A truck docks itself on a charging station whose sprung blades enter slots in a plastic plate and press on four contacts behind it, 1200 contacts a year. Each slot is 40 x 5 mm. Taking the slot's centre as datum, the contact lies on the plate's back, where there are screw holes for 3.5 mm screws 27 mm to either side. The slots stand 76 mm apart sideways and 37 mm in height.

A ring lug for an M5 screw, 12 mm wide, brings the cable to the outer end of the contact. A cover leaves 6 mm of depth behind the plate over the slots, and 30 mm beyond the outer screw. The contact carries up to 40 A at 51.2 V, is touched by a blade several times a day, and must stay low in resistance without care.

Current and wear at the touching face decide the material: copper, silver plated so that the surface keeps conducting when it tarnishes. A strip 16 x 2 mm carries 40 A at 1.25 A/mm2, so it stays cool. It is laser-cut and folded once.

The bar spans the slot, with a 4 mm hole 27 mm to each side. At 2 mm thick it leaves room for the screw heads under the 6 mm cover. Its inner end stops 32 mm from the slot's centre, so the two contacts of a row stay 12 mm apart. The rows have 21 mm between them.

At the outer end a tab turns back from the plate and reaches 26 mm behind it, inside the 30 mm available. The lug is bolted there through a 5.5 mm hole, metal on metal. Clamped through the plastic plate instead, the joint would loosen as the plastic creeps.

The part in FreeCAD (millimetres):

```python
"""Charging contact.

The slot's centre lies at x = y = 0 and the plate's back on z = 2. The outer end is at +x, and its tab turns back along -z.
"""

import math
import FreeCAD as App
import Part
from FreeCAD import Vector

SIDES = (-1, 1)  # left, right
CONTACT = (68, 16, 2)
CONTACT_SCREWS = 54
CONTACT_TAB = 24
CONTACT_BOLT = 16
TAB_FACE = CONTACT[0] / 2 + 1 + CONTACT[2]
CLEAR = {3: 3.4, 4: 4.5, 5: 5.5, 6: 6.6, 8: 9, 10: 11}


def folded(start, face, drop, t, r, y):
    """Section of a bent sheet: level from start, then down at the outer face. r is the bend's inner radius."""
    x, z = face - t - r, -r  # centre of the bend

    def spot(u, v):
        return Vector(u, y, v)

    def bend(radius):
        k = radius * math.sqrt(0.5)
        return Part.Arc(spot(x, z + radius), spot(x + k, z + k), spot(x + radius, z)).toShape()

    return Part.Face(Part.Wire([
        Part.makeLine(spot(start, 0), spot(x, 0)),
        bend(r),
        Part.makeLine(spot(face - t, z), spot(face - t, -drop)),
        Part.makeLine(spot(face - t, -drop), spot(face, -drop)),
        Part.makeLine(spot(face, -drop), spot(face, z)),
        bend(r + t),
        Part.makeLine(spot(x, t), spot(start, t)),
        Part.makeLine(spot(start, t), spot(start, 0)),
    ]))


length, width, t = CONTACT
contact = folded(2 - length / 2, TAB_FACE, CONTACT_TAB, t, t, -width / 2).extrude(Vector(0, width, 0))

holes = [Part.makeCylinder(4 / 2, t, Vector(s * CONTACT_SCREWS / 2, 0, 0)) for s in SIDES]
holes.append(Part.makeCylinder(CLEAR[5] / 2, t, Vector(TAB_FACE, 0, -CONTACT_BOLT), Vector(-1, 0, 0)))

result = contact.cut(holes)
Part.show(result)
```
